Subject: the fast double gear in a servo. It spins on a fixed 1.5 mm steel pin at up to 3,600 rpm, greased.

Heights start at the top of the thrust boss it rests on, which is 3.6 mm across. The next part on the pin begins at 3.4 mm.

Both neighbours share one axis, 9.0 mm away:
- a brass pinion drives it: 9 teeth, module 0.3, 20°, shift +0.4, full teeth up to 1.8 mm. The ratio is 51:9.
- it drives a wheel of 43 teeth, module 0.35, 25°, shift -0.58, from 1.4 to 3.1 mm, ratio 43:9. This wheel passes over the input teeth.

At stall it carries about 19 mN m. Quantity: 200,000 a year.

The ratios give a 51-tooth wheel with a 9-tooth pinion on top. The wheel is 1.0 mm thick, and with 0.1 of end play under it, it clears the gear passing above by 0.3. The whole gear is 3.2 high, leaving 0.1 of play at the top.

At the small teeth, 19 mN m over 1.58 mm is 12 N. I estimate about 50 MPa at their roots; unfilled nylon yields at 45, so the material is PA6 with 30% glass. Full-radius roots keep the notch mild, and a +0.3 shift thickens the pinion's teeth. The wheel takes all the backlash, 0.05.

Injection moulding forms teeth and bore in the same mould half, so they stay concentric. Three pin gates on a 3 mm radius fill the wheel evenly and keep it round. They are sunk in dimples outside the thrust boss, so no stub can rub. The bore is 1.53, for 0.03 of play.

CAD program (CadQuery, mm):

```python
"""First gear. z = 0 is its underside, 0.1 above the top of the thrust boss; GEAR_1_Z to GEAR_3_Z count from the servo's underside."""

from math import acos, cos, pi, radians, sin, tan
import cadquery as cq


class Mesh:
    def __init__(self, module, pinion, wheel, centres, pressure_angle, addendum, shift, backlash):
        self.module = module
        self.pinion = pinion
        self.wheel = wheel
        self.centres = centres
        self.pressure_angle = pressure_angle
        self.addendum = addendum
        self.shift = shift
        self.backlash = backlash


LEAD_IN = 0.3
GATE_D, GATE_STUB, GATE_DIMPLE_D, GATE_SINK = 0.6, 0.15, 1.3, 0.25  # a pin gate tears off below the face
PIN_CENTRES = 9.0
MESH_1 = Mesh(0.3, 9, 51, PIN_CENTRES, 20, 1.0, 0.4, 0.05)
MESH_2 = Mesh(0.35, 9, 43, PIN_CENTRES, 25, 0.95, 0.3, 0.07)
ROOT_CLEARANCE = 0.2  # modules
PIN_D = 1.5
GEAR_BORE_D = PIN_D + 0.03
END_PLAY, FACE_GAP = 0.1, 0.3  # at each thrust face, and between wheels that pass over each other
GEAR_1_Z = 22.8
GEAR_1_FACE = 1.0
GEAR_2_FACE = 1.7
GEAR_2_Z = GEAR_1_Z + GEAR_1_FACE + FACE_GAP
GEAR_3_Z = GEAR_2_Z + GEAR_2_FACE + FACE_GAP
GEAR_1_H = GEAR_3_Z - END_PLAY - GEAR_1_Z
GEAR_1_GATE_R = 3.0
GATES = 3


def plain_bore(d, length):
    """A parallel bore with a lead-in at z = 0."""
    r = d / 2
    return (
        cq.Workplane("XZ")
        .polyline([(0, 0), (r + LEAD_IN / 2, 0), (r, LEAD_IN), (r, length), (0, length)])
        .close()
        .revolve(360, (0, 0), (0, 1))
    )


def gate_dimple(d=GATE_DIMPLE_D, gate_d=GATE_D):
    """A dimple, open at z = 0, round the stub of a pin gate."""
    stub_z = GATE_SINK - GATE_STUB
    return (
        cq.Workplane("XZ")
        .polyline([
            (0, 0),
            (d / 2, 0),
            ((d - GATE_SINK) / 2, GATE_SINK),
            (gate_d / 2, GATE_SINK),
            (gate_d / 2, stub_z),
            (0, stub_z),
        ])
        .close()
        .revolve(360, (0, 0), (0, 1))
    )


def involute(angle):
    return tan(angle) - angle


def gear_outline(mesh, teeth, shift, thinning, phase):
    """An involute spur gear with one tooth centred on the angle phase. Each root is one full radius, tangent to both flanks."""
    module = mesh.module
    angle, pitch_r, step = radians(mesh.pressure_angle), module * teeth / 2, 2 * pi / teeth
    base_r, tip_r = pitch_r * cos(angle), pitch_r + module * (shift + mesh.addendum)
    root_r = pitch_r + module * (shift - mesh.addendum - ROOT_CLEARANCE)

    def roll(r):
        return acos(min(base_r / r, 1))

    def half(r):
        return (pi / 2 + 2 * shift * tan(angle) - thinning / module) / teeth + involute(angle) - involute(roll(r))

    def at(r, a):
        return (r * cos(a), r * sin(a))

    foot_r = pitch_r  # where flank and root radius meet
    for _ in range(12):
        gap = step / 2 - half(foot_r)
        foot_r += root_r - foot_r * (cos(roll(foot_r)) - sin(gap)) / cos(roll(foot_r) + gap)
    radii = [foot_r + (tip_r - foot_r) * f for f in (0, 0.1, 0.35, 0.65, 1)]

    outline = cq.Workplane("XY").moveTo(*at(foot_r, radians(phase) - half(foot_r)))
    for k in range(teeth):
        mid = radians(phase) + k * step
        outline = (
            outline
            .spline([at(r, mid - half(r)) for r in radii[1:]], includeCurrent=True)
            .threePointArc(at(tip_r, mid), at(tip_r, mid + half(tip_r)))
            .spline([at(r, mid + half(r)) for r in radii[-2::-1]], includeCurrent=True)
            .threePointArc(at(root_r, mid + step / 2), at(foot_r, mid + step - half(foot_r)))
        )
    return outline.close()


def pinion_outline(mesh, facing):
    """The small gear of a mesh, with a gap toward its wheel."""
    return gear_outline(mesh, mesh.pinion, mesh.shift, 0, facing + 180 / mesh.pinion)


def wheel_outline(mesh, facing):
    """The large gear of a mesh, with a tooth toward its pinion."""
    angle, teeth = radians(mesh.pressure_angle), mesh.pinion + mesh.wheel
    working = acos(mesh.module * teeth / 2 * cos(angle) / mesh.centres)
    both_shifts = teeth * (involute(working) - involute(angle)) / (2 * tan(angle))
    return gear_outline(mesh, mesh.wheel, both_shifts - mesh.shift, mesh.backlash, facing)


wheel = wheel_outline(MESH_1, 0).extrude(GEAR_1_FACE)
pinion = pinion_outline(MESH_2, 0).extrude(GEAR_1_H - GEAR_1_FACE).translate((0, 0, GEAR_1_FACE))
bore = plain_bore(GEAR_BORE_D, GEAR_1_H).rotate((0, 0, 0), (1, 0, 0), 180).translate((0, 0, GEAR_1_H))
dimple = gate_dimple().val()
dimples = (
    cq.Workplane("XY")
    .polarArray(GEAR_1_GATE_R, 0, 360, GATES)
    .eachpoint(lambda loc: dimple.moved(loc))
)

result = wheel.union(pinion).cut(bore).cut(dimples)
```
